- Touch bumper across the back of a cleaning robot; it moves 10 mm forward when struck.
- Datum: the chassis's rear face, the centre line and the floor.
- Two spring carriers are bonded to its inside, 47 behind the face, 130 each side. Each needs a flat area from 25 to 112 high.
- Upright steel bars with 9 mm heads go into the carriers from below, 6 behind the face.
- The body above starts 152 up; the floor must be cleared by 10.
- Side bumpers end 23 ahead of the face, with outer sides 290 from the centre.
- The robot turns about a point 310 ahead of the face; nothing may reach beyond a 450 radius.
- It reverses at 0.12 m/s with 45 kg: 0.3 J.
- Blue, scuff-tolerant, 100 a year.

A light shell is enough for 0.3 J, and it has to be light so that two soft springs can return it. At 100 a year I form it from ABS sheet with a 3 mm wall over a simple tool, then trim it. The sheet is ordered in blue, coloured right through, and stays unpainted: paint, once scraped through, would show the bare sheet, while a scrape in this sheet shows the same blue. ABS also bonds well to the carriers.

The back is flat, 412 mm wide and 50 mm behind the chassis, so both carriers sit on a plane. The ends slope forward to 285 mm from the centre and cover the corners. A square corner there would swing at √(360² + 285²) = 459 mm; the sloped one stays at 415 mm.

Top and bottom walls have 3 degrees of draft to leave the tool, and corners are rounded to 5 mm. The rim spans about 14 to 151 mm above the floor. Two 12 mm holes in the bottom wall let the bars in.

The part in OpenSCAD (millimetres):

```openscad
// Rear bumper. x runs to the rear, y to the robot's right and z up from the floor; the chassis's rear face is at x = 310.

$fn = 96;

SIDES = [-1, 1];  // left, right
WALL = 3;  // thickness of the formed sheet: ABS, blue right through, unpainted
SKIRT_Z = 16;
BUMPER_DRAFT = 3;
HIGH_BUMPER_Z = 149;
TAIL_X = 360;
TAIL_Y = 206;
TAIL_RIM = [297, 285];
PAN_X = [-350, 310];
GUIDE_END_Y = 130;
BAR_OUT = 6;
BAR_HEAD = [9, 4];

BAR_ACCESS = [for (side = SIDES) [PAN_X[1] + BAR_OUT, side * GUIDE_END_Y]];

// The rear bumper as a solid, which runs on past its rim; depth moves its skin inwards.
module rear_bumper_body(depth) {
    radius = WALL + 2;
    middle = (SKIRT_Z + HIGH_BUMPER_Z) / 2;
    h = (HIGH_BUMPER_Z - SKIRT_Z) / 2 - 1;
    flare = atan2(TAIL_RIM[1] - TAIL_Y, TAIL_X - TAIL_RIM[0]);

    // a ball in each corner, touching the drafted walls
    hull()
        for (x = [TAIL_RIM[0] - 20, TAIL_X - radius], y_side = SIDES, z_side = SIDES) {
            y = TAIL_Y + (TAIL_X - x) * tan(flare) - radius / cos(flare);
            z = h + (TAIL_X - x) * tan(BUMPER_DRAFT) - radius / cos(BUMPER_DRAFT);
            translate([x, y_side * y, middle + z_side * z])
                sphere(r = radius - depth);
        }
}

difference() {
    rear_bumper_body(0);
    rear_bumper_body(WALL);

    // the rim, trimmed square
    translate([TAIL_RIM[0] - 100, -500, -100])
        cube([100, 1000, 400]);

    // the guide bars go in from below
    for (p = BAR_ACCESS)
        translate([p[0], p[1], 0])
            cylinder(d = BAR_HEAD[0] + 3, h = SKIRT_Z + 8);
}
```
